Background: a knee bar in a leg brace slides ±15 mm along the limb, guided by plastic wheels. This piece is fixed to the bar, and one pair of wheels runs on its two edges.

Requirements, with y measured along the bar from the slide's datum:
- Wheel pair at y 120 in mid-travel, 31 mm between centres, with grooves 21.08 mm in diameter and 4.2 mm wide. It must stay on the edges over the whole travel.
- It must fit either of two 6 mm thick bars. One has 4.5 mm holes at y -18 and -3 and ends at y 80; the other has them at y -3, 13 and 90.
- A stop block lies on the other face. Its M3 screws at y 40 and 56 and 4 mm dowels at y 30 and 66 pass through into the bar.
- A second strip, also 10 mm wide, lies beyond the block on the same screws and dowels. The slide's other pair of wheels, at y 0 in mid-travel, runs on its edges, which must be in line with this piece's.
- Side load at the wheels: 167 N.
- Sweat; 4 needed a year.

The wheels' grooves leave 9.92 mm between them, so a bar ground to 10 mm is gripped without play. At 4 mm thick it has 0.1 mm each side in the groove.

The hard case is the shorter knee bar. Its last dowel is at y 66, while the wheels reach y 135, so 167 N acts on a 69 mm overhang. That is 11.5 N m on a section modulus of 62 mm³ at the dowel hole, 185 MPa. Annealed stainless would be close to yielding, so I use 42CrMo4, nickel plated against sweat.

It is flat bar, sawn, drilled in a jig and ground on the running edges. It runs from y -25 to 138, which leaves 3 mm beyond the wheels at the end of travel. Four M4 threads, at y -18, -3, 13 and 90, cover both bars with one part. The M3 holes are 3.4 mm for clearance. The dowel holes are reamed together with second strip, block and bar. Reaming only keeps the pieces as they lie, and the screws have play in their holes, so the ground edges of both strips are held against one parallel while it is done.

The part in CadQuery (millimetres):

```python
"""Rail."""

import cadquery as cq

CLEAR = {2.5: 2.7, 3: 3.4, 4: 4.5, 5: 5.5, 6: 6.6, 8: 9}
RAIL_W, RAIL_T = 10, 4
RAIL_ENDS = (-25, 138)
RAIL_SCREWS = (-18, -3, 13, 90)
STOP_Y = 48
RUNNER_SCREWS, RUNNER_PINS = [(0, STOP_Y + way * 8) for way in (-1, 1)], [(0, STOP_Y + way * 18) for way in (-1, 1)]
RUNNER_PIN_D = 4

rail = (
    cq.Workplane("XY")
    .center(0, sum(RAIL_ENDS) / 2)
    .box(RAIL_W, RAIL_ENDS[1] - RAIL_ENDS[0], RAIL_T, centered=(True, True, False))
    .faces(">Z")
    .workplane(origin=(0, 0, RAIL_T))
    .pushPoints([(0, y) for y in RAIL_SCREWS])
    .hole(4)
    .faces(">Z")
    .workplane(origin=(0, 0, RAIL_T))
    .pushPoints(RUNNER_SCREWS)
    .hole(CLEAR[3])
    .faces(">Z")
    .workplane(origin=(0, 0, RAIL_T))
    .pushPoints(RUNNER_PINS)
    .hole(RUNNER_PIN_D)
)

result = rail
```
